- Piston rod of a hydraulic cylinder that tilts a lift truck's mast; 86 mm of stroke.
- Datum: the gland's outer face. With the cylinder closed, the piston's seat for the rod lies 161 mm inside it. The wiper's lip stands 1 mm outside it.
- Gland: guide bore 35.1 mm. Seal and wiper lips measure 34.3 mm when free, and are pushed on over the rod's outer end.
- Piston: recess 35.1 mm wide and 3 deep, held by an M16 screw that reaches 29.5 mm into the rod.
- Outer end: a bearing eye with an M16 stud 28 mm long and a flat shoulder.
- Load at 175 bar: 27.8 kN pushing, 11 kN pulling.
- Dusty warehouse air; 240 a year.

Seals decide this rod more than strength does. The gland asks for 35 mm, and the thinnest section, round the threaded hole at the tip, is 707 mm2. At 27.8 kN that is 39 MPa.

I use ground C45 bar, sawn to 166 mm and hard-chromed 20 microns thick, so that grit trapped at the wiper doesn't score it. Of that length, 161 reaches the gland's face and 5 stands out. The eye's shoulder therefore stays 4 clear of the wiper when the cylinder is closed.

The outer tip is ground down to 34 mm over the last 2 mm. That is smaller than the free lips, so they slide on without being cut, and the taper stays outside the wiper in use.

Both ends are tapped M16, 40 deep, which leaves room beyond the screw and the stud. The foot stays square and full size to centre the piston.

CAD program (FreeCAD, mm):

```python
"""Tilt rod, with its outer end up. z = 0 lies 3 above its foot; the gland's outer face is at z = 158 when the cylinder is closed."""

import FreeCAD as App
import Part
from FreeCAD import Vector

UP = Vector(0, 0, 1)
DOWN = Vector(0, 0, -1)
SMALL = (45, 35, 52, 43)
ROD_SEAT = 3
LEAD_IN = (2, 0.5)
SPIGOT = 8
PISTON_H = 40
GLAND_NOSE = 5
GLAND_TOP = 77
ROD_OUT = 5
TILT_STROKE = 86


def barrel_length(stroke):
    return stroke + SPIGOT + PISTON_H - GLAND_NOSE


def rod_length(stroke):
    return barrel_length(stroke) + GLAND_TOP + ROD_OUT - SPIGOT - PISTON_H


def profile(*points):
    """The half section of a round piece; a corner is (diameter, z)."""
    rim = [Vector(d / 2, 0, z) for d, z in points]
    return Part.Face(Part.makePolygon(rim + rim[:1]))


def peg(d, length, way, start):
    return Part.makeCylinder(d / 2, length, start, way)


size = SMALL
length = rod_length(TILT_STROKE)

d, (along, aside) = size[1], LEAD_IN
half = profile((0, -ROD_SEAT), (d, -ROD_SEAT), (d, length - along), (d - 2 * aside, length), (0, length))
rod = half.revolve(Vector(0, 0, 0), UP, 360)
rod = rod.cut(peg(16, 40, UP, Vector(0, 0, -ROD_SEAT)))
rod = rod.cut(peg(16, 40, DOWN, Vector(0, 0, length)))

result = rod
Part.show(result)
```
